- Top tie of a folding two-blade propeller: it holds the upper ends of both pivots, so that the blades cannot lean their screws outward.
- Datum: the rotor's axis, on the plate's underside.
- It rests on a central block 28 x 14 mm, on a steel bush round each pivot screw, and on a 12 mm nylon washer over each blade. The bushes are 6 mm outside and level with the block; the blades turn on them, and they take the clamping of the lock nuts.
- The M4 pivot screws stand 24 mm either side. Each has a lock nut above, 7 mm across flats.
- Two M3 screws with 5.5 mm heads, 6 mm either side, fix the propeller to the motor. They must go in and out with the plate in place.
- Its share of each blade's pull is about 450 N outward at each pivot.
- Outdoors, at up to 5,500 rpm. Make 480 a year.

The pulls at the two ends oppose each other, so the plate works as a flat strap in tension. That suits a laser-cut blank with no bends.

I make it 14 mm wide, the same as the block, with round ends about the pivots and 62 mm overall. Two 6 mm holes let the motor screws and their heads pass, so the propeller comes off as one unit. Those holes are the weakest place: 8 mm of width remains, and at 2 mm thickness 450 N gives 28 MPa. The sheet is 7075-T6, which leaves a wide margin for fatigue and knocks.

The pivot holes are 4.3 mm. The small clearance lets both screws enter even if they stand slightly out of line, and the lock nuts then clamp the plate. It is anodised black after cutting.

CAD program (CadQuery, mm):

```python
"""Hub plate."""

import cadquery as cq

SIDES = [-1, 1]
M3_COUNTERBORE = 6
M4_CLEAR = 4.1
LEAD_IN = 0.4
PROP_SCREW_X = 6
PIVOT_X = 24
HUB_W = 14
HUB_PLATE_T = 2


result = (
    cq.Workplane("XY")
    .slot2D(2 * PIVOT_X + HUB_W, HUB_W)
    .pushPoints([(i * PIVOT_X, 0) for i in SIDES])
    .circle((M4_CLEAR + LEAD_IN / 2) / 2)
    .pushPoints([(i * PROP_SCREW_X, 0) for i in SIDES])
    .circle(M3_COUNTERBORE / 2)
    .extrude(HUB_PLATE_T)
)
```
